- Job: close the rear of a hollow robot joint over its driver board, draw heat from it, and steady the end of a slowly turning cable tube.
- Datum: the ring below, its top at z = 1. It is 70 mm across up to a shoulder at z = −0.05 and 66.97 mm above, with M2 threads at radius 31.5, from 45° every 90°.
- Driver board: 66 mm across, top at z = 6.6, notched round the screws. Transistors reach z = 7.6; a 2.5 mm soft pad above them should be squeezed by about a quarter.
- Sockets fill x −5.4 to 13.1, y −29.5 to −18.9, and stand up to z = 16.3. Status lamp at x 16.4, y −21.8.
- Tube bearing: 18 mm outside, z 8.6 to 12.6, light load. It leaves with the cover. The tube ends level with it; its 10.8 mm bore stays open.
- Indoors, IP20; 1,500 a year.

Aluminium spreads the transistors' heat, so the cover is 6061-T6, turned, milled and anodised. Register and bearing seat come from one chucking, because the bearing has to line up with the joint's axis.

- The cover seats on the ring's top at z = 1, which leaves 0.05 mm open at the rim, so only one face decides its height.
- The ceiling is at z = 9.5. That leaves 1.9 mm over the transistors and squeezes the pad by 0.6 mm.
- The bearing is deeper than the 1.5 mm roof, so a coned boss rises 3 mm outside. The seat is 17.99 mm, a light press. A 0.5 mm relief keeps the turning tube off the lip, whose 11.2 mm hole clears the cables.
- Four pillars of 3 mm radius take the screws, and the mill clears the room between them to a 1.7 mm wall.
- The window is 20 × 12 mm, at least 0.4 mm clear of the sockets, and its short side stops the 12.5 mm IP20 probe.

The model, in build123d:

```python
"""Rear cover."""

import math
from build123d import *

FRAME_D = 70
RING_Z, RING_H, FLEX_T = 4, 14, 2.5
HOUSING_H, MIDDLE_H, COVER_H = 25.5, 14, 11
FLEX_Z = RING_Z + RING_H
HOUSING_Z = FLEX_Z + FLEX_T
MIDDLE_Z = HOUSING_Z + HOUSING_H
COVER_Z = MIDDLE_Z + MIDDLE_H
TOP_Z = COVER_Z + COVER_H
EDGE, LEAD_IN, BREAK = 0.3, 0.4, 0.15
BEARING_PRESS = 0.01
COUNTERBORE = {2: 4, 2.5: 5, 3: 6}
COVER_SCREWS = (31.5, 4, 45)
TUBE_BEARING = (12, 18, 4)
REGISTER_D = 67
REGISTER_H = 1
BOSS_D, BOSS_H, COVER_HOLE = 28.4, 3, 11.2
COVER_T, COVER_SINK = 1.5, 2.8
COVER_CLEARANCE = 2.2  # ISO 273 fine: a shank has no more play than its head has in the narrow counterbore
WINDOW_AT, WINDOW_W, WINDOW_L, WINDOW_R = (4, -24), 20, 12, 1
LAMP_AT, LAMP_D = (16.4, -21.8), 2.7
CAVITY_D, PILLAR_R, PILLAR_BLEND, INNER_BOSS_D = 66.6, 3, 2.5, 22
LIP_T, RELIEF_D, RELIEF_H = 0.9, 16, 0.5
TUBE_BEARING_Z = TOP_Z + BOSS_H - LIP_T - RELIEF_H - TUBE_BEARING[2]


def spots(*circles):
    """The centres of hole circles."""
    return [(radius * math.cos(a), radius * math.sin(a)) for radius, count, first in circles for a in (math.radians(first + 360 * k / count) for k in range(count))]


def on(circle, z):
    return [(x, y, z) for x, y in spots(circle)]


def chamfered(corners):
    """A closed half section of (diameter, z) or (diameter, z, chamfer), with its chamfers cut."""
    points = []
    for before, (d, z, *size), after in zip(corners[-1:] + corners, corners, corners[1:] + corners[:1]):
        for other in (before, after) if size else ():
            share = size[0] / math.hypot((other[0] - d) / 2, other[1] - z)
            points.append((d + (other[0] - d) * share, z + (other[1] - z) * share))
        if not size:
            points.append((d, z))
    return points


def half_section(corners):
    with BuildSketch(Plane.XZ) as sketch:
        with BuildLine():
            Polyline([(d / 2, z) for d, z in chamfered(corners)], close=True)
        make_face()
    return sketch.sketch


CEILING, BOSS_TOP, INNER_BOSS_Z = COVER_H - COVER_T, COVER_H + BOSS_H, TUBE_BEARING_Z - COVER_Z
PILLAR_BORE, BEARING_SEAT = 2 * (COVER_SCREWS[0] - PILLAR_R), TUBE_BEARING[1] - BEARING_PRESS
COVER = [(REGISTER_D, 0, EDGE), (FRAME_D, 0, EDGE), (FRAME_D, COVER_H, LEAD_IN), (BOSS_D, COVER_H), (BOSS_D - 2 * BOSS_H, BOSS_TOP), (COVER_HOLE, BOSS_TOP, BREAK),
         (COVER_HOLE, BOSS_TOP - LIP_T), (RELIEF_D, BOSS_TOP - LIP_T), (RELIEF_D, BOSS_TOP - LIP_T - RELIEF_H), (BEARING_SEAT, BOSS_TOP - LIP_T - RELIEF_H),
         (BEARING_SEAT, INNER_BOSS_Z, LEAD_IN), (PILLAR_BORE - 1, INNER_BOSS_Z), (PILLAR_BORE - 1, REGISTER_H), (REGISTER_D, REGISTER_H)]


def blend_angle(d, pillar, blend):
    """From a pillar to the centre of the blend between it and a wall of diameter d, in degrees about the axis."""
    reach, circle = d / 2 - blend, COVER_SCREWS[0]
    return math.degrees(math.acos((reach**2 + circle**2 - (pillar + blend) ** 2) / (2 * reach * circle)))


def scalloped(d, pillar, blend):
    """A disc that clears the cover's four screw pillars."""
    turn, centre = blend_angle(d, pillar, blend), Vector(COVER_SCREWS[0], 0)
    wall = Vector(d / 2, 0).rotate(Axis.Z, turn)
    foot = centre + (Vector(d / 2 - blend, 0).rotate(Axis.Z, turn) - centre).normalized() * pillar
    with BuildSketch(mode=Mode.PRIVATE) as notch:
        with BuildLine():
            RadiusArc(centre - Vector(pillar, 0), foot, pillar)
            RadiusArc(foot, wall, -blend)
            Polyline(wall, wall * 1.1, (1.1 * d / 2, 0))
            mirror(about=Plane.XZ)
        make_face()
    with BuildSketch(mode=Mode.PRIVATE) as sketch:
        Circle(d / 2)
        with PolarLocations(0, *COVER_SCREWS[1:]):
            add(notch.sketch, mode=Mode.SUBTRACT)
    return sketch.sketch


with BuildPart() as cover:
    revolve(half_section(COVER), Axis.Z)
    with BuildSketch(Plane.XY.offset(REGISTER_H)):
        add(scalloped(CAVITY_D, PILLAR_R, PILLAR_BLEND))
        Circle(INNER_BOSS_D / 2, mode=Mode.SUBTRACT)
    extrude(amount=CEILING - REGISTER_H, mode=Mode.SUBTRACT)
    with BuildSketch(Plane.XY.offset(CEILING)):
        with Locations(WINDOW_AT):
            RectangleRounded(WINDOW_W, WINDOW_L, WINDOW_R)
        with Locations(LAMP_AT):
            Circle(LAMP_D / 2)
    extrude(amount=COVER_T, mode=Mode.SUBTRACT)
    with Locations(on(COVER_SCREWS, COVER_H)):
        CounterBoreHole(COVER_CLEARANCE / 2, COUNTERBORE[2] / 2, COVER_SINK)

result = cover.part
```
